- The waist of a robot turns ±180° and needs a hard stop just beyond. This part is struck by a dog on the turning side and passes the blow to the fixed base.
- It swings on a level 20 mm pin that points away from the waist's axis. All heights are from that pin.
- The pin stands 31.6 mm out of a cast pad, and takes a washer on its end. The pad is 236.9 mm from the waist's axis at the pin, and its 1.5° of draft brings it further out below.
- The dog sweeps past from 212 to 250 mm up, and reaches 270 mm from the waist's axis.
- A rib on each side stops the part at 16° of lean, touching it about 159 mm up. The ribs will be placed to suit its width.
- The plinth lies 40 mm below the pin.
- Load: 7,800 N m about the waist. After a crash at full speed it may be scrap, but must be quick to change.
- 300 a year, indoors.

The dog meets the part about 253 mm from the waist's axis, so it pushes with 7,800 / 0.253 = 31 kN, or 32 kN square to the leaning part. The rib holds it some 43 mm lower along its length, which makes 1.4 kN m of bending.

A plain flat bar does this. At 40 mm in the direction of the blow and 30 mm thick it has 30 x 40² / 6 = 8,000 mm³, so about 170 MPa. S355 bears that with room, and when a faster blow comes it bends instead of snapping.

The 30 mm fills the pin's free length and leaves 0.9 mm to swing at the bar's lower end, where the pad comes closest. The bar must be bright-drawn: hot-rolled flat of this thickness may be 1 mm over, and would then jam under the washer. The bar reaches 275 mm above the pin, so that at 16° its end still stands 264 mm up, above the dog. Below the pin it has 25 mm, which clears the plinth when it leans.

It is sawn to length and drilled once, 20.25 mm, for a loose fit on the pin. Having no handed feature, it can go on either way round.

The model, in FreeCAD:

```python
"""J1 stop bar."""

import FreeCAD as App
import Part
from FreeCAD import Vector

STOP_BAR = (40, 30)
STOP_BAR_ENDS = (-25, 275)
STOP_PIN = (20, 60)

width, depth = STOP_BAR
z0, z1 = STOP_BAR_ENDS

bar = Part.makeBox(width, depth, z1 - z0, Vector(-width / 2, -depth / 2, z0))
hole = Part.makeCylinder((STOP_PIN[0] + 0.25) / 2, depth + 2, Vector(0, -depth / 2 - 1, 0), Vector(0, 1, 0))
bar = bar.cut(hole)

result = bar
Part.show(result)
```
